Front end of a 40 mm servo motor: it bolts to the machine and holds the front bearing and the oil seal. Datum: mounting face and shaft axis, z to the rear, y up.

- Machine: 40 mm square face; pilot 30 h7, 2.5 mm high; two 4.5 mm holes on a 46 mm circle, at (16.26, 16.26) and (-16.26, -16.26).
- Oil seal 10 × 20 × 4, front at z = -1.5.
- Bearing 10 × 22 × 6, front at z = 4.2, held both ways.
- Retaining ring on the shaft, before the bearing's inner ring: z = 3.2 to 4.2, 16.1 mm across its lugs. It goes on from the front, before the seal.
- Housing: front face at z = 5, bore 35 mm. A 0.8 mm O-ring lies in that bore, 1.6 to 2.7 mm from its mouth.
- Two M2.5 screws come from the rear at (-15.8, 15.8) and (15.8, -15.8); their tips reach z = 1.9.
- The potted winding behind starts at z = 12.1 at radius 15.8 and z = 13.5 at radius 10.5.
- Loads: 122 N radial at the bearing, 54 N axial either way.
- IP67; 20,000 a year.

Seal, bearing, pilot and housing must share one axis, so one piece carries all four seats. It is die-cast in A380 with 0.3 to 0.9 mm of stock on the machined faces, then turned on both sides.

- A wall 1.7 mm thick with an 18 mm opening parts seal and bearing. It stops the bearing's outer ring; a retaining ring in a 23 mm groove holds it from behind.
- The bearing's boss is 26.8 mm across and ends at z = 12.4, about 0.3 mm short of the potting.
- The spigot is 34.96 mm, 3.3 mm long, with a 20° lead-in that slides under the O-ring without cutting it.
- A ring-shaped pocket between boss and spigot keeps the casting from getting thick there.
- The plate is 5 mm thick. The M2.5 threads are blind, which keeps the mounting face whole: 3.1 mm of screw engages, and the drill stops about 0.5 mm before the mounting face. Its end must be flat: the 0.6 mm point of a common 118° drill would break through.

The model, in FreeCAD:

```python
"""F40 flange."""

import FreeCAD as App
import Part
from FreeCAD import Vector
from math import cos, radians, sin, tan

SPIGOT_PLAY = 0.04  # comes off the spigot
LEAD_IN = 0.4
COUNTERSINK = 0.5
RING_RAMP = 20
STOCK = 0.6  # on cast faces that are machined
DRAFT = 1.5
CORE_DRAFT = 3
MOULD_DRAFT = 1
PITCH = {2: 0.4, 2.5: 0.45, 3: 0.5, 4: 0.7, 5: 0.8, 6: 1.0, 8: 1.25, 12: 1.75}

# The sizes of the motor, and the places that follow from them
size, corner, flange = 40, 3, 5
bolt_circle, bolt_hole, bolts = 46, 4.5, 2
pilot_d, pilot_h = 30, 2.5
recess = [(21.6, -2.5), (20, -1.7)]
seal_d, seal_width = 20, 4
seal_z = -1.5
wall, boss_wall = 3.5, 2.4
spigot_length, spigot_wall = 3.3, 2
cord, lip = 0.8, 1.7
front_bore_d, front_d, front_width = 10, 22, 6  # bearing 6900
clip_groove, clip_thick = 23, 1
stator = 36
ties, tie, tie_thread = 2, (-15.8, 15.8), 2.5

half = size / 2
seal_end = seal_z + seal_width
bearing_z = seal_end + lip
bearing_end = bearing_z + front_width
boss_end = bearing_end + clip_thick + boss_wall / 2
front_bore = stator - 1  # the step is the stator's stop


def revolved(points):
    """Half a section (r, z), revolved about z."""
    outline = [Vector(r, 0, z) for r, z in points]
    face = Part.Face(Part.makePolygon(outline + outline[:1]))
    return face.revolve(Vector(0, 0, 0), Vector(0, 0, 1), 360)


def slope(depth, degrees):
    return depth * tan(radians(degrees))


def turned(point, degrees):
    a = radians(degrees)
    return (point[0] * cos(a) - point[1] * sin(a), point[0] * sin(a) + point[1] * cos(a))


def pinwheel(point, count=4):
    return [turned(point, 360 / count * k) for k in range(count)]


def drilled_depth(thread, depth):
    """How deep the tap drill's full diameter goes under a blind thread."""
    return depth + 1.5 * PITCH[thread] + 0.05


def tapped_hole(thread, depth):
    """A blind tapped hole from z = 0 downward, with its tap drill's flat end."""
    core, floor = (thread - PITCH[thread]) / 2, drilled_depth(thread, depth)
    return revolved([(0, 0), (thread / 2, 0), (thread / 2, -depth), (core, -depth), (core, -floor), (0, -floor)])


def plate_outline(z):
    """The rounded square of the flange at z; the mould's draft narrows it toward the front."""
    inset = slope(flange + STOCK - z, MOULD_DRAFT)
    c, side = half - corner, half - inset
    edges = []
    for k in range(4):
        centre = Vector(*turned((c, c), 90 * k), z)
        edges.append(Part.makeCircle(corner - inset, centre, Vector(0, 0, 1), 90 * k, 90 * k + 90))
        start, end = Vector(*turned((c, side), 90 * k), z), Vector(*turned((-c, side), 90 * k), z)
        edges.append(Part.LineSegment(start, end).toShape())
    return Part.Wire(edges)


bolt_points = pinwheel(turned((bolt_circle / 2, 0), 45), bolts)
tie_points = pinwheel(tie, ties)
tie_thread_depth = round(flange - 0.5 - drilled_depth(tie_thread, 0), 1)

# The wall between seal and bearing; it touches the outer ring only.
lip_r = min(seal_d - 2, round(0.7 * front_d + 0.3 * front_bore_d)) / 2

pilot_r = pilot_d / 2 - 0.01  # h7
spigot_r = (front_bore - SPIGOT_PLAY) / 2
tip = flange + spigot_length
ramp = 0.8 * cord  # the length of the spigot's lead-in
boss_r = front_d / 2 + boss_wall
inner_r = front_bore / 2 - spigot_wall
foot_r = inner_r - slope(tip - wall, CORE_DRAFT)
root_r = boss_r + slope(boss_end - wall, DRAFT)
blend = min(1.5, (foot_r - root_r) / 3)

# the flange with its pilot, spigot and boss
plate = Part.makeLoft([plate_outline(0), plate_outline(flange)], True, True)
body = plate.fuse(revolved([
    (0, -pilot_h), (pilot_r - LEAD_IN, -pilot_h), (pilot_r, LEAD_IN - pilot_h), (pilot_r, flange / 2),
    (spigot_r, flange / 2), (spigot_r, tip - ramp), (spigot_r - slope(ramp, RING_RAMP), tip),
    (root_r, tip), (root_r, boss_end), (0, boss_end),
]))

# the pocket between boss and spigot
pocket = revolved([(boss_r, boss_end), (root_r, wall), (foot_r, wall), (inner_r, tip), (inner_r, boss_end)])
pocket = pocket.makeFillet(blend, [e for e in pocket.Edges if e.CenterOfMass.z < wall + 0.01])

# the recess in the pilot, the oil seal's bore (H8), the bearing's seat and the groove of its clip
seat_r, groove_r, groove_end = front_d / 2, clip_groove / 2, bearing_end + clip_thick + 0.1
bore = revolved([
    (0, recess[0][1]), *[(d / 2, z) for d, z in recess], (seal_d / 2, seal_end), (lip_r, seal_end),
    (lip_r, bearing_z), (seat_r, bearing_z),
    (seat_r, bearing_end), (groove_r, bearing_end), (groove_r, groove_end), (seat_r, groove_end),
    (seat_r, boss_end - LEAD_IN), (seat_r + LEAD_IN, boss_end), (0, boss_end),
])

# the bolt holes, countersunk from the front, and the threads of the tie screws
bolt_r = bolt_hole / 2
bolt = revolved([(0, 0), (bolt_r + COUNTERSINK, 0), (bolt_r, COUNTERSINK), (bolt_r, flange), (0, flange)])
thread = tapped_hole(tie_thread, tie_thread_depth)
holes = [bolt.translated(Vector(x, y, 0)) for x, y in bolt_points]
holes += [thread.translated(Vector(x, y, flange)) for x, y in tie_points]

result = body.cut([pocket, bore, *holes])
Part.show(result)
```
